- One of two equal end plates of a cage that holds a vertical pinion shaft. The same plate serves above and below.
- Datum: the shaft axis, with "behind" as positive.
- Bearing: a flanged bush of 26 mm outside diameter, pressed in from the inside.
- Two posts: M6 countersunk screws at ±45 to the side, 5 and 22 behind.
- Two pillars: M8 bolts at ±45, 77.2 behind.
- The transformer's stay and earth lead: two M8, 100 apart, 37 in front.
- Load: up to 332 N sideways on the bush.
- Oil at 110 °C. The plate must conduct to the earth lead. 600 a year.

All the interfaces lie in one plane, so a flat plate is enough: mild steel, laser cut to 120 × 150 mm with 4 mm corners. It reaches 50 mm in front of the shaft and 100 mm behind, which leaves 13 mm from the front hole centres to the front edge and 22.8 mm from the pillar holes to the back edge.

The 6 mm thickness takes the whole countersink. A 13.5 mm sink at 90° is 3.5 mm deep and leaves 2.5 mm of straight hole. The bush load gives 332 / (26 × 6) = 2.1 MPa on the seat.

The bush hole is bored after cutting, because a laser edge is too rough and tapered for a press fit. The M8 holes are 9 mm and the M6 holes 6.6 mm. The plate is symmetrical from side to side, so turned over it fits the other end. It is zinc plated.

CAD program (build123d, mm):

```python
"""Drive plate. Outer face up."""

from build123d import *

SHAFT_Y = -5
SIDES = (-1, 1)
CLEAR = {5: 5.5, 6: 6.6, 8: 9, 12: 13.5}  # clearance holes, ISO 273
SINK = 13.5  # countersink for ISO 10642 M6
BAR_T = 10
BAR_GAP = 51
MOVING_Y = 50
PLATE_W, PLATE_FRONT, PLATE_BACK, PLATE_T, PLATE_R = 120, 50, 100, 6, 4  # from the shaft
PLATE_HOLES, PLATE_HOLE_Y = 100, -37
POST_NOSE = 12
POST_X, POST_SCREW_YS = BAR_GAP - POST_NOSE / 2, (0, 17)
BACKING_D = 24
BACKING_Y = MOVING_Y + BAR_T + BACKING_D / 2 + 0.2
BUSH_D = 26
PLATE_SINKS = [(side * POST_X, y - SHAFT_Y) for side in SIDES for y in POST_SCREW_YS]

with BuildPart() as plate:
    with BuildSketch():
        with Locations((0, (PLATE_BACK - PLATE_FRONT) / 2)):
            RectangleRounded(PLATE_W, PLATE_FRONT + PLATE_BACK, PLATE_R)
    extrude(amount=-PLATE_T)
    Hole(BUSH_D / 2)
    with Locations(*[(side * x, y) for side in SIDES for x, y in ((POST_X, BACKING_Y - SHAFT_Y), (PLATE_HOLES / 2, PLATE_HOLE_Y))]):
        Hole(CLEAR[8] / 2)  # the front pair is left free, for the transformer's M8 stay and earth lead
    with Locations(*PLATE_SINKS):
        CounterSinkHole(CLEAR[6] / 2, SINK / 2, counter_sink_angle=90)

result = plate.part
```
